An indoor switchgear panel, 800 mm wide and 1450 deep, needs a floor that ties its side walls together, takes the ground anchors and closes the cable room; 500 a year. Measured from the panel's middle, the frame's front and the ground, the walls offer inward M8 bolt seats at ±391.7, 26 up and 100, 620, 780 and 1370 back; M12 anchors stand at ±320, 110 and 1340 back; two gland plates, together 560 × 260 and centred 1065 back, sit on six M6 studs at 0 and ±240, 116 before and behind that centre. In front, a door's lower edge hangs 8 up and the door posts start at 31; at 1450 a rear cover needs backing between wall flanges that end at ±360; each wall is pushed on sideways with a 12.7 mm nut, 38 up, that reaches forward to 1442. The walls' sheets start 7 back, with their insides at ±397.7.

Walls, posts and rear cover meet this floor at its edges, so it is one sheet with its edges turned up. At 500 a year, laser and press brake need no dies. I use galvanised DX51D, 2.28 mm thick; 3.04 would add about 7 kg with no load that asks for it.

- **Sides:** flanges 45 high fit between the wall seats and carry pressed M8 nuts, so the bolts go in from outside. Their rear ends are cut down to 28, which lets the walls' lowest nuts pass.
- **Front:** a 30 mm lip ends 1 below the posts and rises 22 above the door's lower edge, so there is no straight gap under the door. The lip and the 16 mm strip at its foot are ±397 wide, which leaves 0.7 at each side; at ±398 the strip would run into each wall's sheet by 0.3, over the last 9 mm of its depth.
- **Rear:** a 45 mm flange, 0.2 short of the wall flanges at each end, backs the cover.
- **Cable opening:** 520 × 200 leaves the gland plates 20 to 30 of seat all round.

The anchor holes are 14 mm for M12.

The part in build123d (millimetres):

```python
"""Floor."""

import math
from itertools import pairwise
from build123d import *

def grid(us, vs):
    return [(u, v) for u in us for v in vs]


def both(half, middle=0):
    return (middle - half, middle + half)


def around(centres, offsets):
    return [(u + du, v + dv) for u, v in centres for du, dv in offsets]


SHEET = 2.28
PLATE = 3.04
CLINCH_HOLE = {4: 5.4, 5: 6.4, 8: 10.5, 10: 14}
EDGE_BREAK = 0.25
LONG_EDGE, SHORT_EDGE = 55, 5.5
CENTRE = [(0, 0)]
HALF = 400
DEPTH = 1450
LV_DEPTH = 410
FLANGE = 40
DEEP_FLANGE = 45
DIMPLE_H = 6
WALL_IN = HALF - SHEET
SPAN = WALL_IN - DIMPLE_H  # half width of all that is bolted between the walls
SEAM_GAP = 0.2  # between sheets that close a corner
SILL_HALF = 397  # the strip at the lip's foot passes between the walls' sheets
SILL_Z = 30
SHELF_Z = 802
LV_FLOOR_Z = 1612
BUS_FLOOR_Z = 1258
BUS_BACK_Y = 1330
LV_BACK_Y = LV_DEPTH - SHEET
BEAM_Y = 949
SENSOR_BEAM_Z = 831
CABLE_BEAM_Z = 95
ARRESTER_Y, ARRESTER_Z = 1250, 520
WALL_BOLTS = {  # (y, z) of the dimples that carry each cross member
    "Floor": grid((100, 620, 780, 1370), [26]),
    "Shelf": grid((100, 360, 620), [SHELF_Z - 24]),
    "LV floor": grid((90, 340), [LV_FLOOR_Z - 22]),
    "LV back": grid([LV_BACK_Y - 28], (1760, 1960, 2160)),
    "Busbar floor": grid((780, 1020, 1260), [BUS_FLOOR_Z + 22]),
    "Busbar partition": grid([BUS_BACK_Y - 22], (1340, 1550, 1750)),
    "Sensor beam": grid([BEAM_Y - 24], both(21, SENSOR_BEAM_Z)),
    "Cable beam": grid([BEAM_Y - 24], both(21, CABLE_BEAM_Z)),
    "Arrester beam": grid(both(21, ARRESTER_Y), [ARRESTER_Z - 24]),
}
ANCHORS = grid(both(320), (110, 1340))
REAR_OPENING = both(HALF - FLANGE - SEAM_GAP)
CABLE_Y = 1065
GLAND_OPENING = (520, 200)
GLAND_STUDS = grid((-240, 0, 240), both(116))
ROD_Y = 677
LEVER_LENGTH = 300
LEVER_SPRING = 110
RAMP_Z = 1000
PIVOT_Y = ROD_Y - LEVER_LENGTH
WALL_BOLTS["Pivot bracket"] = grid([PIVOT_Y], both(62, RAMP_Z))
RETURN_ANCHOR = (PIVOT_Y + LEVER_SPRING, 1150)
WALL_BOLTS["Spring post"] = [RETURN_ANCHOR]
PLANES = {"x": Plane.YZ, "y": Plane.XZ, "z": Plane.XY}
WAYS = {"x": Vector(1, 0, 0), "y": Vector(0, 1, 0), "z": Vector(0, 0, 1)}
CUT = Mode.SUBTRACT


def circles(d, spots=CENTRE):
    with BuildSketch(mode=Mode.PRIVATE) as sketch:
        with Locations(*spots):
            Circle(d / 2)
    return sketch.sketch


def rectangles(width, height, spots=CENTRE, radius=0, angle=0):
    with BuildSketch(mode=Mode.PRIVATE) as sketch:
        with Locations(*spots):
            if radius:
                RectangleRounded(width, height, radius, rotation=angle)
            else:
                Rectangle(width, height, rotation=angle)
    return sketch.sketch


def joined(turns):
    """A face through corners (one point) and arcs (three points), with straight lines between them."""
    with BuildSketch(mode=Mode.PRIVATE) as sketch:
        with BuildLine():
            for this, following in pairwise([*turns, turns[0]]):
                if len(this) == 3:
                    ThreePointArc(*this)
                if (Vector(this[-1]) - Vector(following[0])).length > 1e-6:
                    Line(this[-1], following[0])
        make_face()
    return sketch.sketch


def outline(corners):
    """A polygon of corners (u, v) or (u, v, radius)."""
    turns = []
    for k, corner in enumerate(corners):
        here = Vector(corner[:2])
        if len(corner) == 2:
            turns.append([here])
            continue
        back, ahead = ((Vector(corners[i % len(corners)][:2]) - here).normalized() for i in (k - 1, k + 1))
        half = math.acos(back.dot(ahead)) / 2
        reach, crown = corner[2] / math.tan(half), corner[2] / math.sin(half) - corner[2]
        turns.append([here + back * reach, here + (back + ahead).normalized() * crown, here + ahead * reach])
    return joined(turns)


def prism(axis, start, end, sketch, mode=Mode.ADD):
    placed = Pos(WAYS[axis] * min(start, end)) * (PLANES[axis] * sketch)
    extrude(placed, amount=abs(end - start), dir=WAYS[axis], mode=mode)


def block(xs, ys, zs, mode=Mode.ADD):
    with Locations((sum(xs) / 2, sum(ys) / 2, sum(zs) / 2)):
        Box(*(abs(b - a) for a, b in (xs, ys, zs)), mode=mode)


def holes(axis, start, end, d, spots=CENTRE):
    prism(axis, start, end, circles(d, spots), CUT)


def pierce(axis, level, d, spots=CENTRE):
    """Holes through the sheet that has a face at this level."""
    holes(axis, level - PLATE - 1, level + PLATE + 1, d, spots)


def window(axis, level, sketch):
    prism(axis, level - PLATE - 1, level + PLATE + 1, sketch, CUT)


def fold(axis, start, end, path, t, radii=1):
    """A strip bent along a path, which follows the face that is outside in the first bend; the inside radius is so many thicknesses."""
    points = [Vector(p) for p in path]
    runs = [(b - a).normalized() for a, b in pairwise(points)]
    hand = math.copysign(1, runs[0].cross(runs[1]).Z)
    normals = [Vector(-run.Y, run.X) * hand for run in runs]
    near, far = [path[0]], [tuple(points[0] + normals[0] * t)[:2]]
    for here, (a, b) in zip(points[1:], pairwise(normals)):
        outside = a.cross(b).Z * hand > 0
        there = here + (a + b) * (t / (1 + a.dot(b)))
        near.append((here.X, here.Y, (radii + outside) * t))
        far.append((there.X, there.Y, (radii + 1 - outside) * t))
    prism(axis, start, end, outline([*near, path[-1], tuple(points[-1] + normals[-1] * t)[:2], *far[::-1]]))


def flange(face, edge, span, leg, t):
    """A square flange. face: (axis, level) of the sheet's outside; edge: (axis, level, side) of the flange's outside;
    leg: its signed outside length."""
    (face_axis, level), (edge_axis, rim, side) = face, edge
    path = [(rim - side * (2 * t + 1), level), (rim, level), (rim, level + leg)]
    (along,) = set("xyz") - {face_axis, edge_axis}
    fold(along, *span, path if edge_axis < face_axis else [p[::-1] for p in path], t)


def pan(axis, level, way, us, vs, legs, t):
    """A sheet with its outside at this level and flanges toward way; legs at low u, high u, low v, high v (0: none)."""
    u_axis, v_axis = sorted(set("xyz") - {axis})
    edges = [(u_axis, us[0], -1), (u_axis, us[1], 1), (v_axis, vs[0], -1), (v_axis, vs[1], 1)]
    u0, u1, v0, v1 = (rim - side * 2 * t * bool(leg) for (_, rim, side), leg in zip(edges, legs))
    prism(axis, level, level + way * t, outline([(u0, v0), (u1, v0), (u1, v1), (u0, v1)]))
    for edge, leg in zip(edges, legs):
        if leg:
            flange((axis, level), edge, (v0, v1) if edge[0] == u_axis else (u0, u1), way * leg, t)


def square_edges():
    """The edges at which two faces meet square, each with the normal of one of them."""
    normals = {edge: [] for edge in edges() if edge.length > SHORT_EDGE}
    for side in faces():
        for edge in normals.keys() & set(side.edges()):
            normals[edge].append(side.normal_at(edge @ 0.5))
    return {edge: sides[0] for edge, sides in normals.items() if abs(sides[0].dot(sides[-1])) < 0.1}


def break_edges(size, through=LONG_EDGE, holes_too=False):
    """Chamfers both sides of the cut edges: through on the long ones, and stopped on the short ones, which end at bends.
    With no size they stay square, as they are cut."""
    if not size:
        return
    chamfer([edge for edge in square_edges() if edge.length > through or (holes_too and edge.is_closed)], size)
    face = size * math.sqrt(2)
    stopped = [Plane(edge @ 0.5, x_dir=normal, z_dir=edge % 0.5) * Box(face, face, edge.length - 4 * size, rotation=(0, 0, 45), mode=Mode.PRIVATE)
               for edge, normal in square_edges().items() if edge.geom_type == GeomType.LINE]
    if stopped:
        add(stopped, mode=CUT)


def wall_nut_holes(member):
    for x in both(SPAN):
        pierce("x", x, CLINCH_HOLE[8], WALL_BOLTS[member])


deburr = EDGE_BREAK

with BuildPart() as part:
    pan("z", 0, 1, both(SPAN), (20, DEPTH - 2 * SHEET), (DEEP_FLANGE, DEEP_FLANGE, 0, 0), SHEET)
    fold("x", *both(SILL_HALF), [(16, 0), (0, 0), (0, SILL_Z)], SHEET)
    block(both(SPAN - 3 * SHEET), (16, 20), (0, SHEET))
    flange(("z", 0), ("y", DEPTH, 1), REAR_OPENING, DEEP_FLANGE, SHEET)
    block(both(HALF), (DEPTH - 10, DEPTH - 2 * SHEET), (28, DEEP_FLANGE), CUT)  # the walls' lowest nuts pass here
    wall_nut_holes("Floor")
    window("z", 0, rectangles(*GLAND_OPENING, [(0, CABLE_Y)], 10))
    pierce("z", 0, 6, around([(0, CABLE_Y)], GLAND_STUDS))
    pierce("z", 0, 14, ANCHORS)
    break_edges(deburr)

result = part.part
```
